Please design the lid of a small gear case that drives a sweeping brush on a robot vacuum. It closes the case, carries the motor and guides the brush shaft's upper end.

Datum: the brush axis at the case's rim, z up, the gear train running toward −x. The rim follows a taut line round two circles, radius 13.4 at x 0 and 12.4 at x −25.5; its wall is 1.6 mm thick.

- Brush shaft: journal 5 mm at its foot, z −9.1, tapering upward 0.6° a side, ends at z −0.2; turns at 150 rpm; radial load up to 13 N when the brush jams.
- Gear pin: 2 mm, at x −25.5, ends at z 0.4; its gear's top is at z −2.1.
- Another gear, top at z −6, reaches within 3.4 mm of the brush axis.
- Motor above, at x −13.25: 6.4 mm pilot, 1.7 mm long, two M2 holes 8 mm to each side in y.
- Two 2.9 mm screws at (−13.25, ±17.5) go down through the case.

Fine dust outside, grease inside. 100,000 a year.

One piece has to hold motor, pin and shaft on their gear centres, so everything is moulded into a 1.8 mm plate of PA6, which also serves as a plain bearing for so slow a shaft.

For the shaft a sleeve of 8.6 mm hangs 5.2 mm into the case. That is as far as it can go: the gear beneath passes 0.8 mm lower. Its bore tapers with the journal and keeps about 0.2 mm of clearance along the whole length. It is closed above, so no dust enters there.

The gear pin's tip sits in a blind 2.02 mm hole, and a small boss round it keeps the gear down with 0.2 mm of play. The motor's pilot fits a 6.5 mm hole and does not reach through the plate; its screws come from inside.

A rib 1.5 mm deep drops inside the case's wall with 0.1 mm play and covers most of the joint against dust. Two ears take the long screws. A plain two-plate mould makes it all.

The model, in CadQuery:

```python
"""Side lid. The brush axis is at x = y = 0; the case's rim, the brief's z 0, lies at z = 36.6 (SIDE_TOP) here."""

from math import acos, atan2, cos, degrees, hypot, radians, sin
import cadquery as cq

SIDES = (1, -1)  # left, right
DRAFT = 0.6
CLEAR = {3: 3.2, 2.9: 3.2, 2.5: 2.8, 2.2: 2.5, 2: 2.3}
PIN_D = 2
PINION = (0.5, 11, 0.3)
SIDE_WHEEL, SIDE_OUTPUT = (0.5, 38, -0.3), (0.5, 42, -0.3)


def centres(a, b):
    return a[0] * (a[1] + b[1]) / 2


FACE_300 = (6.4, 16, 2, 2)
SIDE_FLOOR = 22
SIDE_TOP = 36.6
SIDE_WALL = 1.8
SIDE_EAR = 17.5
SIDE_2_X = -centres(PINION, SIDE_OUTPUT)
SIDE_1_X = SIDE_2_X - centres(PINION, SIDE_WHEEL)
SIDE_LOBES = [(0, 0, 13.4), (SIDE_1_X, 0, 12.4)]
SIDE_GEAR_Z = (27.5, 23.9)


def discs(d, z, *places):
    return cq.Workplane(origin=(0, 0, z)).pushPoints(places or [(0, 0)]).circle(d / 2)


def hull(circles, z, grow=0):
    """A taut line round circles (x, y, r), given counter-clockwise."""
    circles = [(x, y, r + grow) for x, y, r in circles]
    pairs = list(zip(circles, circles[1:] + circles[:1]))
    normals = [degrees(atan2(b[1] - a[1], b[0] - a[0]) - acos((a[2] - b[2]) / hypot(b[0] - a[0], b[1] - a[1]))) for a, b in pairs]
    line = cq.Workplane(origin=(0, 0, z)).moveTo(*polar(circles[0][2], normals[-1], circles[0]))
    for k, (a, b) in enumerate(pairs):
        sweep = (normals[k] - normals[k - 1]) % 360
        line = line.threePointArc(polar(a[2], normals[k - 1] + sweep / 2, a), polar(a[2], normals[k], a))
        if k < len(pairs) - 1:
            line = line.lineTo(*polar(b[2], normals[k], b))
    return line.close()


def polar(r, angle, about=(0, 0)):
    return about[0] + r * cos(radians(angle)), about[1] + r * sin(radians(angle))


def motor_seat(x, face, z, depth):
    """Holes for a motor's pilot and its two screws."""
    pilot, spacing, screw, _ = face
    screws = discs(CLEAR[screw], z, *((x, s * spacing / 2) for s in SIDES)).extrude(depth)
    return discs(pilot + 0.1, z, (x, 0)).extrude(depth).union(screws)


def side_ears(z):
    return hull([(SIDE_2_X, SIDE_EAR, 3.5), (SIDE_2_X, 0, 6), (SIDE_2_X, -SIDE_EAR, 3.5), (SIDE_2_X, 0, 6)], z)


top, ears = SIDE_TOP + SIDE_WALL, [(SIDE_2_X, s * SIDE_EAR) for s in SIDES]

rim = (
    hull(SIDE_LOBES, SIDE_TOP - 1.5, -1.7).extrude(1.5)
    .cut(hull(SIDE_LOBES, SIDE_TOP - 1.5, -2.8).extrude(1.5))
    .cut(cq.Workplane(origin=(SIDE_2_X, 0, SIDE_TOP)).box(8, 40, 6))
)

lid = (
    hull(SIDE_LOBES, SIDE_TOP).extrude(SIDE_WALL)
    .union(side_ears(SIDE_TOP).extrude(SIDE_WALL))
    .union(rim)
    .union(discs(8.6, SIDE_TOP).extrude(31.4 - SIDE_TOP, taper=DRAFT))
    .union(discs(4.5, SIDE_GEAR_Z[0] + 7.2, (SIDE_1_X, 0)).extrude(SIDE_TOP - SIDE_GEAR_Z[0] - 7.2))
    .cut(discs(5.14, 31.4).extrude(SIDE_TOP - 31.4, taper=DRAFT))
    .cut(discs(PIN_D + 0.02, SIDE_FLOOR, (SIDE_1_X, 0)).extrude(top - 1.2 - SIDE_FLOOR))
    .cut(motor_seat(SIDE_2_X, FACE_300, SIDE_TOP - 1.5, SIDE_WALL + 1.5))
    .cut(discs(CLEAR[2.9], SIDE_TOP - 1.5, *ears).extrude(SIDE_WALL + 1.5))
)

result = lid
```
